Roof plate for a 10 kV switchgear cell, 300 a year. Points are (x from the centre line, y from the front). It lies on the frame's rails, between side sheets at x = ±447.5, and reaches back to y = 1,639.

- Relief flap, 640 x 380, over y = 480 to 860, lapping its opening by 20.
- Three bushings at (0 and ±210, 1,132): 100 across, M8 on a 100 square. Each carries 630 A, and the plate mustn't heat up.
- A thin leaf, 640 x 310, over y = 1,255 to 1,565, fixed along its front edge. Arc gas from below must lift it; no 12.5 mm finger may pass.
- Relay cabinet, 70 kg: M8 at (±300, 70 and 350). Busbar box, 80 kg: M8 at (0 and ±300, 935 and 1,599).
- M16 eye bolts at (±405, 825), screwed into blocks beneath.
- M25 glands at (360, 330), (360, 380), (170, 75) and (250, 200).
- The cabinet's heater: M4 at (-165 and -35, 110).
- A cable's grommet, for a 20 mm hole, at (350, 1,020).

Nearly everything here is a hole in the right place, so the roof is one flat plate, 895 x 1,639, laser-cut from 3 mm S235, welded to the rails and powder coated.

- **Bushings:** the holes are 104, 2 clear of the ribs all round. Steel that closes round a single phase would heat up, so 3 mm slits join the three holes. Any closed path then surrounds all three phases, whose currents add up to nought.
- **Arc vent:** 26 slots, 12 wide and 260 long, open about 0.08 m². The bars between them carry the leaf and keep a 12.5 finger out.
- **Flap opening:** 600 x 340, which gives the lap of 20.
- **Eye bolts:** they pass 17.5 holes freely, so the blocks beneath take the lift, not the sheet.
- **Threads:** M4 for the leaf gets 3 / 0.7 = 4.3 turns. Two more M4 holes take the cabinet's heater.

A 20 mm hole at (350, 1,020) passes a cable.

The part in CadQuery (millimetres):

```python
"""Roof."""

import cadquery as cq

WIDTH = 900
DEPTH = 1639
HALF = WIDTH / 2
SIDES = (-1, 1)
POLE_PITCH = 210  # 12 kV breaker trucks
PHASES = (-POLE_PITCH, 0, POLE_PITCH)
CLEAR = {3: 3.4, 4: 4.5, 5: 5.5, 6: 6.6, 8: 9, 10: 11, 12: 13.5, 16: 17.5}
SIDE_T = 2.5
FRAME_T = 3
INSIDE = HALF - SIDE_T
MID_Y, REAR_Y = 900, 1620  # the mid posts' front face, the rear posts' back face
CROSS_HOLE_IN = 21
CROSS_HOLE_X = (-300, 0, 300)
GRILLE_W, GRILLE_X, GRILLE_Y = 12, range(-300, 301, 24), (1286, 1534)  # arc gas from below bends up the leaf that shuts it
GRILLE_SCREWS = [(x, GRILLE_Y[0] - 20) for x in (-280, 0, 280)]
EYE_X, EYE_Y = 405, 825
FLAP_X = 320
FLAP_Y = (480, 860)
FLAP_LAP = 20
RELAY_BOLTS = [(s * 300, y) for s in SIDES for y in (70, 350)]
GLAND_HOLE, GLANDS, HOSE_GLAND = 25.4, [(360, 330), (360, 380)], (170, 75)  # gland hole M25
SWITCH_GLAND = (250, 200)
ROOF_GROMMET = (350, 1020)
HEATER_AT = (-100, 110)
HEATER_SCREWS = 130
BOX_BOLT_Y = (MID_Y + 35, REAR_Y - CROSS_HOLE_IN)
BAR_T = 8
LINK_Y = 1120  # front face of the bars behind the fixed contacts
BUSHING_Y = LINK_Y + 1.5 * BAR_T
BUSHING_SHED = 100
BUSHING_BOLTS = 100
WIRE_HOLE = 20


def about(size, middle=0):
    return (middle - size / 2, middle + size / 2)


def mid(pair):
    return (pair[0] + pair[1]) / 2


def span(pair):
    return pair[1] - pair[0]


def four(wide, high, centre=(0, 0)):
    return [(u, v) for u in about(wide, centre[0]) for v in about(high, centre[1])]


flap_opening = (
    cq.Sketch()
    .push([(0, mid(FLAP_Y))])
    .rect(2 * (FLAP_X - FLAP_LAP), span(FLAP_Y) - 2 * FLAP_LAP)
    .reset()
    .vertices()
    .fillet(10)
)

result = (
    cq.Workplane("XY")
    .box(2 * INSIDE, DEPTH, FRAME_T, centered=(True, False, False))
    .faces(">Z")
    .workplane(origin=(0, 0, 0))
    .placeSketch(flap_opening)
    .cutThruAll()
    .pushPoints([(x, BUSHING_Y) for x in PHASES])
    .hole(BUSHING_SHED + 4)
    .pushPoints([(0, BUSHING_Y)])
    .rect(2 * POLE_PITCH, FRAME_T)
    .cutThruAll()  # no closed steel ring round a phase
    .pushPoints([p for x in PHASES for p in four(BUSHING_BOLTS, BUSHING_BOLTS, (x, BUSHING_Y))])
    .hole(CLEAR[8])
    .pushPoints(RELAY_BOLTS + [(x, y) for x in CROSS_HOLE_X for y in BOX_BOLT_Y])
    .hole(CLEAR[8])
    .pushPoints([(s * EYE_X, EYE_Y) for s in SIDES])
    .hole(CLEAR[16])
    .pushPoints(GLANDS + [HOSE_GLAND, SWITCH_GLAND])
    .hole(GLAND_HOLE)
    .pushPoints([ROOF_GROMMET])
    .hole(WIRE_HOLE)
    .pushPoints(GRILLE_SCREWS + [(x, HEATER_AT[1]) for x in about(HEATER_SCREWS, HEATER_AT[0])])
    .hole(4)
    .pushPoints([(x, mid(GRILLE_Y)) for x in GRILLE_X])
    .slot2D(span(GRILLE_Y) + GRILLE_W, GRILLE_W, 90)
    .cutThruAll()
)
```
